Fixed end of a toggle clamp. Datum: the pin's axis, which stands square to the bed plate; x away from the jaw.
- Pin: 16 m6, turning in this part. Two links are pressed on it, 12 mm thick, with their inner faces 34.5 mm above and below the pin's middle.
- The links' ends are rounded to 16.4 mm, and swing up to 43.5° to one side.
- Bed plate: 52 mm below the pin's middle. Three M12 screws go down through it into a steel bar, at x = 37, y = 0 and ±24. The threads start 66 mm below the pin's middle.
- Thrust: 15 kN along +x at the pin's middle.
- Foundry dust; 800 a year.

The lower link must pass between block and bed, so the block is an L: a head that holds the pin, on a foot behind it. The head is 68 mm high, 0.5 mm clear of each link, and its underside is 18 mm above the bed.

The foot is 27 mm deep and 76 mm wide. The thrust bends it with 15 kN × 52 mm = 0.78 kN m, or about 90 MPa, which C45 takes. The 8 mm fillet under the head eases that corner, and ends 17 mm behind the pin's axis and so 0.6 mm short of the lower link. A 10.5 mm fillet would clear the edge of that link's end by only 0.3 mm. The links can shift 0.5 mm along the pin's axis, so that edge would rub on it.

The block would tip over its rear edge, 15 mm behind the screws. Three M12 at 65 kN hold it with 2.9 kN m, and their friction holds 29 kN against the thrust. Their heads sink 13 mm, just below the top face.

It is milled from the solid and painted. The pin's hole is reamed to 16.05 mm.

The pin turns under load in foundry dust, and without grease would wear its hole. So the block has an M8x1 thread, 8 mm deep, for a grease nipple in its side at y = -38, level with the pin's middle, and a 5 mm hole from there to the pin. That hole comes in square to the thrust, clear of the wall that bears it.

CAD program (OpenSCAD, mm):

```openscad
// Toggle block, placed as in the gripper: the pin's axis is at x = 510, y = 0, its middle at z = 220, and the bed plate's top at z = 168.

$fn = 96;
eps = 0.01;

CLEARANCE = 13.5;  // M12, ISO 273
COUNTERBORE = 20;

GRIP_BACK = 78;
BEAM = 80;
GRIP_FRONT = GRIP_BACK + BEAM;
GRIP_PLATE_T = 10;
BED = GRIP_FRONT + GRIP_PLATE_T;
TOGGLE_X = 510;
TOGGLE_Z = 220;
PIN_D = 16;
PIN_PLAY = 0.05;
BLOCK_HALF = 34;
TOGGLE_BLOCK = [
    [562, BED],
    [562, TOGGLE_Z + BLOCK_HALF],
    [483, TOGGLE_Z + BLOCK_HALF],
    [483, TOGGLE_Z - BLOCK_HALF],
    [535, TOGGLE_Z - BLOCK_HALF],
    [535, BED]
];
TOGGLE_BLOCK_R = 8;  // in the inner corner
TOGGLE_BLOCK_W = 76;
BLOCK_BOLTS_X = 547;
BLOCK_BOLTS_Y = [-24, 0, 24];
BLOCK_BOLTS_SUNK = 13;

module block() {
    rotate([90, 0, 0])
        linear_extrude(TOGGLE_BLOCK_W, center = true)
            offset(r = -TOGGLE_BLOCK_R)
                offset(delta = TOGGLE_BLOCK_R)
                    polygon(TOGGLE_BLOCK);
}

// from a nipple to the pin, square to the thrust
module grease_way() {
    translate([TOGGLE_X, -TOGGLE_BLOCK_W / 2, TOGGLE_Z])
        rotate([-90, 0, 0]) {
            // M8x1 thread and its core
            translate([0, 0, -eps]) cylinder(d = 8, h = 8 + eps);
            translate([0, 0, -eps]) cylinder(d = 7, h = 12 + eps);
            translate([0, 0, -eps]) cylinder(d = 5, h = (TOGGLE_BLOCK_W - PIN_D) / 2 + 1 + eps);
        }
}

module bolt_holes() {
    top = TOGGLE_Z + BLOCK_HALF;
    for (y = BLOCK_BOLTS_Y)
        translate([BLOCK_BOLTS_X, y, 0]) {
            translate([0, 0, BED - 1])
                cylinder(d = CLEARANCE, h = top - BED + 2);
            translate([0, 0, top - BLOCK_BOLTS_SUNK])
                cylinder(d = COUNTERBORE, h = BLOCK_BOLTS_SUNK + 1);
        }
}

module pin_hole() {
    translate([TOGGLE_X, 0, TOGGLE_Z - BLOCK_HALF - 1])
        cylinder(d = PIN_D + PIN_PLAY, h = 2 * BLOCK_HALF + 2);
}

difference() {
    block();
    bolt_holes();
    pin_hole();
    grease_way();
}
```
